Design the spring contact that joins a plug-in cartridge's blade to the fixed copper of a surge protector, four to a product and 800,000 a year. The 1 mm thick blade arrives square to a 7 mm wide copper strap, up to 1 mm off centre, and stops 5.2 mm short of its face; measured outwards from the bay's middle, the bay wall ends at 23.75 mm, the blade's edge lies at 26.9 mm and the strap's flat runs from 19 to 29.4 mm, with only 1 mm free in front of it under the bay. Two such contacts are all that holds a cartridge, which must pull out by hand at 15 to 60 N, and each must pass one 50 kA surge (8/20 µs, about 35,000 A²s) in air of up to 70 °C.

The contact has to grip as well as conduct, so it is a lyre-shaped spring of 0.8 mm phosphor bronze, formed on a multi-slide and tinned. The jaws are formed closer than the blade lets them sit, for an estimated 25 N each. The program shows them on the blade, 1 mm apart; when free, each side of the bow must close by 2.8° more and its jaw by another 0.6°. Four jaws on a cartridge at a friction of 0.2 to 0.4 give 4 x 25 x 0.2 to 0.4 = 20 to 40 N, so no separate catch is needed.

The flat jaws are 2.8 x 3 mm. They start 24.1 mm from the bay's middle and end level with the blade's edge, so they lie wholly on it. The bow behind them is free of that limit and is 5.2 mm wide. The tips flare to 3.7 mm on the blade, but when free each stands 12.4 x tan 2.8° + 7.4 x tan 0.6° = 0.7 mm further in. That leaves 2.3 mm between them and gathers a blade only (2.3 - 1) / 2 = 0.65 mm off centre, short of the 1 mm asked. The tips must be 1.2 mm longer at the same slope: 4.7 mm apart on the blade and 3.2 mm when free, which gathers 1.1 mm.

A flat tail, 3.4 x 0.8 mm, slips under the bay and is welded to the strap clear of the bow. It is the hottest section: copper would gain 0.0051 x 35,000 / 2.7² = 24 K, and bronze, a much poorer conductor, perhaps 160 K, still to be tested. From 70 °C that ends near 230 °C, with next to no margin to the tin's melting point of 232 °C.

The part in CadQuery (millimetres):

```python
"""Socket clip, drawn as it sits on the blade; when free, its jaws are closer.

z runs outwards from the bay's middle; the strap's face is at y = -6.3, and the blade comes from -y.
"""

import math

import cadquery as cq

FOOT_Y = -5.7
FOOT_Z = 19
STRAP_T = 1.2
BLADE_T = 1
CLIP_Z, CLIP_W, CLIP_T, CLIP_R = 24.1, 5.2, 0.8, 1.6
JAW_W, WELD_W = 2.8, 3.4  # the jaws lie wholly on the blade; the weld is on a tail, clear of the spring
CLIP_Y, JAW_X = FOOT_Y - (STRAP_T + CLIP_T) / 2, (BLADE_T + CLIP_T) / 2
CLIP_HALF = [(8.1, CLIP_Y), (JAW_X, CLIP_Y - 5), (JAW_X, CLIP_Y - 9.5), (2.2, CLIP_Y - 12.2)]
BOW_HALF = [CLIP_HALF[0], tuple(a + 0.85 * (b - a) for a, b in zip(*CLIP_HALF[:2]))]  # the wide part
CLIP_LINE, BOW_LINE = ([(-x, y) for x, y in half[::-1]] + half for half in (CLIP_HALF, BOW_HALF))


def ribbon(line, thickness, radius):
    """The edge view of a strip that is bent along its middle line."""
    points = [cq.Vector(x, y, 0) for x, y in line]
    up, t, r = cq.Vector(0, 0, 1), thickness / 2, radius + thickness / 2
    start = points[0] + up.cross((points[1] - points[0]).normalized()) * t
    edge = cq.Workplane("XY", origin=(0, 0, CLIP_Z)).moveTo(start.x, start.y)
    # up the left side of the line, then back along the other side
    for path in (points, points[::-1]):
        for a, b, c in zip(path, path[1:], path[2:]):
            u, w = (a - b).normalized(), (c - b).normalized()
            middle = (u + w).normalized()
            cos = u.dot(middle)
            sin = math.sqrt(1 - cos**2)
            center = b + middle * (r / sin)
            setback = r * cos / sin
            turn = math.copysign(1, w.cross(u).z)  # 1 for a bend to the left
            p0, p1, p2 = (
                center + (p - center) * (1 - turn * t / r)
                for p in (b + u * setback, center - middle * r, b + w * setback)
            )
            edge = edge.lineTo(p0.x, p0.y).threePointArc((p1.x, p1.y), (p2.x, p2.y))
        side = up.cross((path[-1] - path[-2]).normalized()) * t
        for p in (path[-1] + side, path[-1] - side):
            edge = edge.lineTo(p.x, p.y)
    return edge.close()


clip = ribbon(CLIP_LINE, CLIP_T, CLIP_R).extrude(JAW_W)
clip = clip.union(ribbon(BOW_LINE, CLIP_T, CLIP_R).extrude(CLIP_W))
clip = clip.union(
    cq.Workplane("XY", origin=(0, CLIP_Y, FOOT_Z)).box(
        WELD_W, CLIP_T, CLIP_Z - FOOT_Z, centered=(True, True, False)
    )
)

result = clip
```
